A pool robot drains through slots in its bumper when it is lifted out. While its pump runs, the hull is about 1 kPa below the water outside, and the slots must be shut. This part does both jobs unaided. 40,000 a year.

Datum: middle of the seat's knee line; outward and up are positive.
- Seat: vertical for 10 mm above the knee; below it, falls back 10.5 mm over 16 mm of height.
- Recess round the seat: 96 mm wide. Its sill falls outward at 37° from the seat's foot.
- Slots: five, 13.5 mm wide at 16.5 mm pitch, from 2 to 13 mm below the knee.
- Four 4.1 mm holes through the 3 mm wall, at ±14 and ±40 mm, 5.5 mm above the knee.
- Nothing may stand more than 8.3 mm out from the knee.
- Chlorinated water, sun, knocks from pool walls.

The flap has to bend under a few centimetres of water and still seal under suction, so it is one piece of TPE, injection moulded, with no separate hinge.

A 1.8 mm sheet follows both faces of the seat. Four 4 mm plugs with 5 mm barbs pull through the holes and hold the upper strip. Each has a tail on its tip to pull it by, 3 mm thick and 10 mm long, which is cut off after fitting. Without the tail, a plug would end 1.3 mm past its barb, and its tip would still be inside the 3 mm wall when the barb meets the hole. With it, 8 mm stands out behind the wall to grip. The lower part swings out from the strip just under the plugs.

Six wedge-shaped teeth at 16.5 mm pitch stand over the webs between and beside the slots. They stiffen the swinging part, so that only narrow panels of plain sheet are left over the openings for the suction to press in. The teeth reach 7.8 mm out, inside the 8.3 mm limit, and end 1.5 mm above the knee, which leaves the bending strip free.

The sheet is 95.4 mm wide, 0.3 mm clear of the recess on each side, so it doesn't rub as it swings. The mould parts along the seat, and the soft barbs strip out of the core.

The part in build123d (millimetres):

```python
"""Toothed flap. The pump's suction holds it on its seat. When the robot hangs by its handle it swings out, and the hull drains.

The middle of the seat's knee line lies at x = 0, y = -163, z = 52; outward is -y and up is +z."""

import math
from build123d import *

DRAFT = 1.0
TUB_WALL = 3.0
WINDOW_X = (15, 111)
WINDOW_TOP = 62
FLAP_SEAT = ((-163, 52), (-152.5, 36))  # knee and foot of the slotted wall behind each toothed flap
SEAT_PLUGS = [(x, 57.5) for x in (-40, -14, 14, 40)]
TOOTH_TIP = (-170.8, 53)
TOOTH_PITCH = 16.5
TOOTH_COUNT = 6
PLUG_D = 4
PLUG_TAIL = (3, 10)  # thickness and length; cut off after fitting


def tan(degrees):
    return math.tan(math.radians(degrees))


def polar(radius, degrees, centre=(0, 0)):
    return centre[0] + radius * math.cos(math.radians(degrees)), centre[1] + radius * math.sin(math.radians(degrees))


def spot(axis, uv, w):
    """A point given across an axis, (x, y), (y, z) or (x, z), and along it."""
    return Vector({"z": (uv[0], uv[1], w), "x": (w, uv[0], uv[1]), "y": (uv[0], w, uv[1])}[axis])


def ring_of(points, radius=0):
    wire = Wire.make_polygon(points)
    return Face(wire).fillet_2d(radius, wire.vertices()).outer_wire() if radius else wire


def block(u, v, start, end, axis="z", r=0, draft=DRAFT):
    """A pad, rib or pocket that spans u and v at its start and narrows by the draft toward its end."""
    (u0, u1), (v0, v1), wires = sorted(u), sorted(v), []
    for w, k in ((start, 0), (end, abs(end - start) * tan(draft))):
        corners = (u0 + k, v0 + k), (u1 - k, v0 + k), (u1 - k, v1 - k), (u0 + k, v1 - k)
        wires.append(ring_of([spot(axis, p, w) for p in corners], r and r - k))
    return Solid.make_loft(wires, ruled=True)


def slab(points, start, end, axis="x", r=0):
    """An outline drawn straight along an axis."""
    return Solid.extrude(Face(ring_of([spot(axis, p, start) for p in points], r)), spot(axis, (0, 0), end - start))


def turned(*points):
    """An outline of radii and heights, revolved about z."""
    return Solid.revolve(Face(Wire.make_polygon([(r, 0, z) for r, z in points])), 360, Axis.Z)


def about(middle, width):
    return middle - width / 2, middle + width / 2


def facing(point, way, x_dir=None):
    """A place whose z points along way."""
    return Plane(point, x_dir=x_dir, z_dir=way).location


def pull_plug():
    """Pulled through a 3 mm wall by its tail, it holds by its barb."""
    r, tail, tip, end = PLUG_D / 2, PLUG_TAIL[0] / 2, TUB_WALL + 1.8, TUB_WALL + 1.8 + PLUG_TAIL[1]
    return turned((0, -0.5), (r, -0.5), (r, TUB_WALL), (r + 0.5, TUB_WALL + 0.1), (r + 0.5, TUB_WALL + 0.5), (tail, tip), (tail - PLUG_TAIL[1] * tan(DRAFT), end), (0, end))


FLAP_FOOT = (FLAP_SEAT[1][0] - 0.4, FLAP_SEAT[1][1] + 0.6)
FLAP_NORMAL = 213
TOOTH_HEEL = polar(4, FLAP_NORMAL, FLAP_FOOT)

((y0, z0), (y1, _)), (tip, level), top, thick = FLAP_SEAT, TOOTH_TIP, WINDOW_TOP - 0.3, 1.8
sheet = slab([(y0, top), (y0, z0), FLAP_FOOT, polar(thick, FLAP_NORMAL, FLAP_FOOT), (y0 - thick, z0 - 0.5), (y0 - thick, top)], -60, 60)
tooth = slab([(y0 - 1, level + 0.5), (tip, level), (tip, level - 1), TOOTH_HEEL, polar(1, FLAP_NORMAL, FLAP_FOOT), (y0 - 1, z0 - 0.3)], -8, 8)
with BuildPart() as flap:
    add(sheet & block(about(0, WINDOW_X[1] - WINDOW_X[0] - 0.6), (20, 70), y1, tip, "y"))
    with GridLocations(TOOTH_PITCH, 0, TOOTH_COUNT, 1):
        add(tooth & slab([(-3.4, tip - 0.1), (3.4, tip - 0.1), (5.6, y1), (-5.6, y1)], 20, 70, "z"))
    with Locations(*(facing((x, y0, z), (0, 1, 0)) for x, z in SEAT_PLUGS)):
        add(pull_plug())

result = flap.part
```
